- Mounts a hydraulic power pack on an upright steel wall inside a truck. Datum: the middle of the pack's mounting face.
- The pack weighs 22 kg, with its centre about 78 mm out from that face. The face is 130 mm wide and 70 high, with two M10 threads, 20 deep, at 41 mm left and right of the datum. They open only towards the wall.
- The wall is 8 mm thick with four M8 threads, at 84 mm left and right and 20 mm above and below the datum. Its far side can't be reached once the truck is built.
- There is 102 mm of room to the left and right of the datum.
- Driving jolts, pump vibration, some oil.
- One per truck, 200 a year. The pack must come off from the front.

The pack's screws must enter from the wall side, which is out of reach, so the plate is fitted to the pack on the bench and the pair is screwed to the wall from the front. That needs wall screws outside the pack's outline: the plate is 194 wide, with 9 mm holes at 84, where a key passes the 130 wide pack.

The M10 heads must not touch the wall. They sink into countersinks 22.5 across and 5.75 deep, and a 10 mm plate keeps 4.25 under them.

The pack's weight, 88 mm from the wall, tips it with 22 x 9.81 x 0.088 = 19 N m, which pulls each upper M8 screw with about 240 N, little even with jolts. S235 is enough. The plate is laser-cut, then drilled, countersunk and zinc-plated.

The part in OpenSCAD (millimetres):

```openscad
// Pack plate. Z = 0 is its wall side, Y points up; the datum, on the pack's mounting face, lies at Z = 10.

$fn = 96;

eps = 0.01;
sides = [-1, 1];  // signs of the offsets to each side of a centre

clear_8 = 9;
clear_10 = 11;

pack_plate_t = 10;
pack_plate_size = [194, 70];
pack_plate_r = 6;
pack_screws = [for (i = sides, j = sides) [i * 84, j * 20]];
pack_bolts = [for (i = sides) [i * 41, 0]];

bolt_head_d = 22.5;
bolt_head_h = 5.75;

// A box centred on the Z axis, its upright edges rounded.
module block(size, h, r) {
    linear_extrude(h)
        offset(r)
            square([size.x - 2 * r, size.y - 2 * r], center = true);
}

module bore(d, z0, z1, places) {
    for (p = places)
        translate([p.x, p.y, z0 - eps])
            cylinder(d = d, h = z1 - z0 + 2 * eps);
}

// Revolves corners (diameter, z) about the Z axis.
module turned(profile) {
    rotate_extrude()
        polygon([for (p = profile) [p[0] / 2, p[1]]]);
}

// The cone's slope runs on below the wall side.
bolt_head_eps = eps * (bolt_head_d - clear_10) / bolt_head_h;

difference() {
    block(pack_plate_size, pack_plate_t, pack_plate_r);
    bore(clear_8, 0, pack_plate_t, pack_screws);
    for (p = pack_bolts)
        translate([p.x, p.y, 0])
            turned([
                [0, -eps],
                [bolt_head_d + bolt_head_eps, -eps],
                [clear_10, bolt_head_h],
                [clear_10, pack_plate_t + eps],
                [0, pack_plate_t + eps]
            ]);
}
```
